The worm that raises a crawler's camera arm pushes along its axis, and at one end this part has to hold it in. The push arrives through the outer ring of a 688 bearing (8 x 16 x 5), which sits flush with the end of the worm's housing. The inner ring, about 10.6 mm across, turns and must stay free.

Measured from the worm's axis, the housing's end face spans y ±12.5 and z -12 to 12, with M2.5 threads at y ±9, z ±8.5. A flat lid runs along z -12. There are 10 mm of free length beyond the face and 0.5 mm beside it.

When the arm strikes something, its clutch slips at 12 N m, on a worm wheel with a pitch radius of 20 mm. The space is dry. We need 150 a year.

At the clutch's limit the worm pushes with 12/0.020 = 600 N, or 150 N for each of the four screws. A flat plate is enough, laser-cut from stainless sheet.

The hole decides whether it works. At 13 mm it overlaps the 16 mm outer ring by 1.5 all round and clears the turning inner ring by 1.2.

The load sits about 7 mm from the axis and the screws 12.4, so each corner bends over roughly 5 mm. Over some 12 mm of width, 2 mm sheet sees around 90 MPa, less than half of its yield strength. Half that thickness would see four times as much.

The outline follows the housing's end, but its lower edge stops 0.2 short, so that the housing seats on the lid and the plate doesn't.

The part in CadQuery (millimetres):

```python
"""Bearing keeper, drawn flat: x and y here are the brief's y and z from the worm's axis, and z = 0 lies on the housing's end face."""

import cadquery as cq

DECK = 36
SHOULDER_D = 13
LOWER = (68, 74)
WORM_M = 1
WORM_PD = 12
WHEEL_Z = 40
WORM_Z = LOWER[1] - (WORM_PD + WORM_M * WHEEL_Z) / 2
CRADLE_HALF = 12.5
CRADLE_TOP = 12
KEEPER_T = 2
KEEPER_HOLES = [(y, z) for y in (-9, 9) for z in (-8.5, 8.5)]
CLEAR = {2: 2.4, 2.5: 2.9, 3: 3.4, 4: 4.5, 5: 5.5}

bottom = DECK - WORM_Z + 0.2
hole = SHOULDER_D

result = (
    cq.Workplane("XY", origin=(0, bottom, 0))
    .box(2 * CRADLE_HALF, CRADLE_TOP - bottom, KEEPER_T, centered=(True, False, False))
    .edges("|Z")
    .fillet(2)
    .faces(">Z")
    .workplane(origin=(0, 0, 0))
    .pushPoints(KEEPER_HOLES)
    .hole(CLEAR[2.5])
    .faces(">Z")
    .workplane(origin=(0, 0, 0))
    .hole(hole)
)
```
